Tools of up to 8 kg wet weight hang from this part under an inspection ROV's deck. Its datum is the deck's underside at the vehicle's middle, x forward. M5 screws pass up into posts at y ±45 mm, x 0, ±38, ±76, ±138 and 280 mm. Hull connectors at x 185 and 225 mm and a plug at x 279 mm, all on the centre line, must stay within reach from below, as must a 28 mm anode at x −138, y 20 mm. Skid tubes leave 230 mm between them, and the floor is 85 mm below the deck. The 8 mm tether lead, live at 400 V, comes from the stern and loops under the deck as far as x −58 mm, with its middle at y ±42 mm and 13 to 29 mm down. It works in fresh and sea water, and 20 are made a year.

Tools need edges to clamp or tie to, so I fold a channel with two downward flanges, 442 mm long and 124 mm wide. It is 2 mm 5052-H32, which bends to a 2 mm inside radius without cracking, laser-cut first and anodised last. Left sharp from the laser, its edges would chafe straps and cut hands, so before folding they are broken by 0.3 mm on both faces, round outline and windows.

The flanges are 38 mm deep and rise to 18 mm toward the bow. Each has three windows for straps and clamps, with a 6 mm strip left below, whose broken edges leave it a section modulus of 11.5 mm³. If all 78 N hang at the middle of the longest, 100 mm window, that strip sees 78 × 100 / 8 / 11.5 = 85 MPa as a beam fixed at both ends, less than half its yield. That holds under water. Lifted out, an aluminium tool of 8 kg wet weight weighs 8 × 2.7 / 1.7 = 12.7 kg, or 125 N, and the strip sees 136 MPa, 70% of its 193 MPa yield.

Sixteen 5.5 mm holes share the posts' screws, so the part needs no fixings of its own. The web is open at the bow for connectors and plug, and a slot at its stern end passes the anode. The tether lead lies behind the stern windows, 14 mm clear of each flange. There a strap or clamp may go round one flange's strip only: a strap across the channel would bear on the live lead, and belongs in the windows farther forward.

The part in CadQuery (millimetres):

```python
"""Accessory channel."""

import cadquery as cq

SIDES = (-1, 1)
CLEAR = {2: 2.4, 3: 3.4, 4: 4.5, 5: 5.5, 6: 6.6, 10: 10.5}

POST_Y, POST_X, BELLY_POST_X = 45, (138, 280), [38 * i for i in range(-2, 3)]
ANODE_X = 138
ANODE_Y = -20
ANODE_D = 28
DECK_Z = 88
DECK_T = 3
DECK_WINDOWS = [(-42, 0, 104, 50), (90, 0, 130, 50)]
ANODE_WINDOW_D = ANODE_D + 2  # the anode and its key pass deck and channel
CHANNEL_T, CHANNEL_Y, CHANNEL_X, CHANNEL_Z, CHANNEL_NOSE = 2, 62, (-150, 292), 47, (150, 235, 67)
CHANNEL_WINDOWS, CHANNEL_WINDOW_Z = [(-128, -28), (-10, 52), (66, 128)], (53, 75)
CHANNEL_WEB_WINDOWS = [*DECK_WINDOWS, (237, 0, 140, 50)]
EDGE_BREAK = 0.3  # on both faces, round outline and windows, before folding


def window(x, y, length, width, r=8):
    return cq.Workplane("XY").moveTo(x, y).rect(length, width).extrude(-CHANNEL_T).edges("|Z").fillet(r)


DECK_POSTS = [(s * x, t * POST_Y) for s in SIDES for x in POST_X for t in SIDES]
BELLY_POSTS = [(x, t * POST_Y) for t in SIDES for x in BELLY_POST_X]


def channel_flange():
    """One flange from the side, with z = 0 at the deck's underside."""
    top = DECK_Z - DECK_T
    low, nose = CHANNEL_Z - top, CHANNEL_NOSE[2] - top
    z0, z1 = (z - top for z in CHANNEL_WINDOW_Z)
    side = cq.Workplane("XZ", origin=(0, CHANNEL_Y, 0))
    corners = [
        (CHANNEL_X[0], 0),
        (CHANNEL_X[0], low + 14),
        (CHANNEL_X[0] + 12, low),
        (CHANNEL_NOSE[0], low),
        (CHANNEL_NOSE[1], nose),
        (CHANNEL_X[1], nose),
        (CHANNEL_X[1], 0),
    ]
    flange = (
        side.polyline(corners).close().extrude(2 * CHANNEL_Y)
        .edges("|Y").filter(lambda e: e.Center().z < -1 and not 0 < e.Center().x < 250).fillet(3)
        .edges("|Y").filter(lambda e: e.Center().z < -1 and 0 < e.Center().x < 250).fillet(10)
    )
    for a, b in CHANNEL_WINDOWS:
        points = [(a + 6, z0), (b - 6, z0), (b, z0 + 7), (b, z1 - 7), (b - 6, z1), (a + 6, z1), (a, z1 - 7), (a, z0 + 7)]
        flange = flange.cut(side.polyline(points).close().extrude(2 * CHANNEL_Y).edges("|Y").fillet(2))
    return flange


CHANNEL_SCREWS = [p for p in DECK_POSTS + BELLY_POSTS if p[0] > CHANNEL_X[0]]

t = CHANNEL_T
length = CHANNEL_X[1] - CHANNEL_X[0]
end = cq.Workplane("YZ", origin=(CHANNEL_X[0], 0, 0))
inside = (
    end.moveTo(0, -t - 25).rect(2 * (CHANNEL_Y - t), 50).extrude(length)
    .faces(">Z").edges("|X").fillet(t)
)
channel = (
    end.moveTo(0, -25).rect(2 * CHANNEL_Y, 50).extrude(length)
    .faces(">Z").edges("|X").fillet(2 * t)
    .cut(inside)
    .intersect(channel_flange())
)
for w in CHANNEL_WEB_WINDOWS:
    channel = channel.cut(window(*w))
channel = channel.cut(
    cq.Workplane("XY")
    .moveTo(-ANODE_X - ANODE_WINDOW_D / 2, -ANODE_Y)
    .slot2D(2 * ANODE_WINDOW_D, ANODE_WINDOW_D)
    .extrude(-t)
)
flats = channel.faces().sort(lambda f: f.Area())[-6:]  # both faces of the web and of each flange
channel = flats.edges().filter(lambda e: e.Length() < length - 1).chamfer(EDGE_BREAK)  # all but the full-length bend lines
channel = channel.cut(cq.Workplane("XY").pushPoints(CHANNEL_SCREWS).circle(CLEAR[5] / 2).extrude(-t))

result = channel
```
